Close the corners of a driverless cart's body and carry an emergency stop button and a signal lamp there. Heights are from the floor.

- The corner is cut at 45°, with a face 148.5 mm wide. The side panels start 36 mm beyond each of its edges.
- A steel post stands behind, with M5 threads 20 mm beyond each edge at heights of 135, 285 and 485 mm.
- The post has an opening 70 mm wide, from 155 to 337 mm high, for the backs of the two units.
- Both units fit standard 22 mm panel holes. The stop button has a 65 mm disc and the lamp is 54 mm across.
- Cover the corner from 60 to 507 mm.
- People hit the button hard, and the corner gets brushed by trolleys. Indoors.
- 80 a year.

One sheet with two 45° bends covers the face and wraps 35 mm onto each side, which leaves a 1 mm seam to the panels. The bends stiffen the long edges, and the post backs the sheet, so 3 mm S235 is enough for a hard slap on the button. It is laser-cut, folded with a 3 mm inside radius and powder-coated.

The units sit in 22.3 mm holes at 302 and 190 mm. That puts each 35 mm from an end of the post's opening, so the nuts can be reached, and leaves 52 mm between disc and lamp. The stop button takes the upper place, where a hand finds it first.

Six M5 screws hold the cover, three on each side. Their holes are 6.6 mm, because a folded part never matches a welded post exactly and the extra clearance takes up the difference. With the screws on the sides, the face stays free for the two units.

CAD program (CadQuery, mm):

```python
"""Corner cover."""

from math import radians, sqrt, tan
import cadquery as cq

BOTH = (-1, 1)
BODY_CUT = 105
BODY_Z0, BODY_Z1 = 60, 510
SKIN_T = 3
CORNER_FLANGE, CORNER_SCREW, CORNER_SCREW_Z = 35, 20, (135, 285, 485)
CORNER_HALF = BODY_CUT / sqrt(2)
STOP_Z = 302
LAMP_Z = 190
BUTTON_HOLE = 22.3
FRAME_Z = BODY_Z1 - SKIN_T
SCREW = {3: (3.4, 5.5, 2.5), 4: (4.5, 7, 3), 5: (5.5, 8.5, 4), 6: (6.6, 10, 5), 8: (9, 13, 6), 10: (11, 16, 8),
         12: (13.5, 18, 10), 16: (17.5, 24, 14), 20: (22, 30, 17)}


def outside(y):
    """Looks toward +Y; its x is -X and its y is Z."""
    return cq.Plane(origin=(0, y, 0), xDir=(-1, 0, 0), normal=(0, 1, 0))


def corner_wing(side, inset=0):
    """The plane of a corner's side flange, its origin on the body's edge; the corner's face looks toward +Y."""
    normal = cq.Vector(side, 1, 0).normalized()
    return cq.Plane(origin=cq.Vector(side * CORNER_HALF, 0, 0) - normal * inset, xDir=(side, -1, 0), normal=normal)


def corner_path(inset, flange):
    """The flange tips and the ends of the bends, at an inside radius of one thickness."""
    bend = 2 * SKIN_T * tan(radians(22.5))
    half = CORNER_HALF - bend
    wing = corner_wing(1, inset)
    tip = wing.toWorldCoords((flange, 0, 0))
    start = wing.toWorldCoords((bend, 0, 0))
    return [(tip.x, tip.y), (start.x, start.y), (half, -inset),
            (-half, -inset), (-start.x, start.y), (-tip.x, tip.y)]


outer = corner_path(0, CORNER_FLANGE)
inner = corner_path(SKIN_T, CORNER_FLANGE)[::-1]

cover = (
    cq.Workplane("XY", origin=(0, 0, BODY_Z0))
    .moveTo(*outer[0])
    .lineTo(*outer[1])
    .tangentArcPoint(outer[2], relative=False)
    .lineTo(*outer[3])
    .tangentArcPoint(outer[4], relative=False)
    .lineTo(*outer[5])
    .lineTo(*inner[0])
    .lineTo(*inner[1])
    .tangentArcPoint(inner[2], relative=False)
    .lineTo(*inner[3])
    .tangentArcPoint(inner[4], relative=False)
    .lineTo(*inner[5])
    .close()
    .extrude(FRAME_Z - BODY_Z0)
)

cover = (
    cover.copyWorkplane(cq.Workplane(outside(0)))
    .pushPoints([(0, STOP_Z), (0, LAMP_Z)])
    .hole(BUTTON_HOLE, SKIN_T)
)
for s in BOTH:
    cover = (
        cover.copyWorkplane(cq.Workplane(corner_wing(s)))
        .pushPoints([(CORNER_SCREW, -s * z) for z in CORNER_SCREW_Z])
        .hole(SCREW[6][0], SKIN_T)
    )

result = cover
```
